- Soft foot of a drone's landing skid, two to a skid.
- Datum: the skid's middle and axis.
- Skid: a level tube, 10 mm outside, sawn off 125 mm from the middle. Its holder covers the first 22 mm and is 13.6 mm thick; it should stay off the ground.
- Must stay on without glue or clips and be replaceable by hand.
- Hard landing: about 26 N down and 20 N sideways on each.
- Grass, dust, water.
- Yearly quantity: 1,200.

Foam cushions the landing and grips by its own stretch: a bore of 8.4 mm is pushed over the 10 mm tube. That needs no fastener, and a worn sleeve pulls off.

The outside is 25 mm, so the skid's axis stands 12.5 mm up and its holder stays 5.7 mm off flat ground. At 65.5 mm long, the sleeve can sit with its outer end 6 mm past the sawn tube and still leave the holder free. Three rounded grooves, 4.5 mm wide and 2.5 mm deep, divide it into four bands of 13 mm.

A weighed charge foams in a shut mould round a core pin. The mould forms grooves and bore in one go, and 1,200 a year are enough to pay for so simple a tool.

CAD program (CadQuery, mm):

```python
"""Foam sleeve. Z is the skid's axis; the origin is the sleeve's own middle, 98.25 mm from the skid's middle."""

import cadquery as cq

FOAM_D = 25
FOAM_BORE = 8.4
FOAM_BANDS, FOAM_BAND, FOAM_GROOVE, FOAM_GROOVE_D = 4, 13, 4.5, 20
FOAM_L = FOAM_BANDS * FOAM_BAND + (FOAM_BANDS - 1) * FOAM_GROOVE

sleeve = (
    cq.Workplane("XY", origin=(0, 0, -FOAM_L / 2))
    .circle(FOAM_D / 2)
    .circle(FOAM_BORE / 2)
    .extrude(FOAM_L)
)

groove = (
    cq.Workplane("XZ", origin=(FOAM_D / 2, 0, 0))
    .placeSketch(cq.Sketch().rect(FOAM_D - FOAM_GROOVE_D, FOAM_GROOVE).vertices().fillet(1.5))
    .revolve(360, (-FOAM_D / 2, 0, 0), (-FOAM_D / 2, 1, 0))
)
for i in range(FOAM_BANDS - 1):
    z = (i - (FOAM_BANDS - 2) / 2) * (FOAM_BAND + FOAM_GROOVE)
    sleeve = sleeve.cut(groove.translate((0, 0, z)))

result = sleeve
```
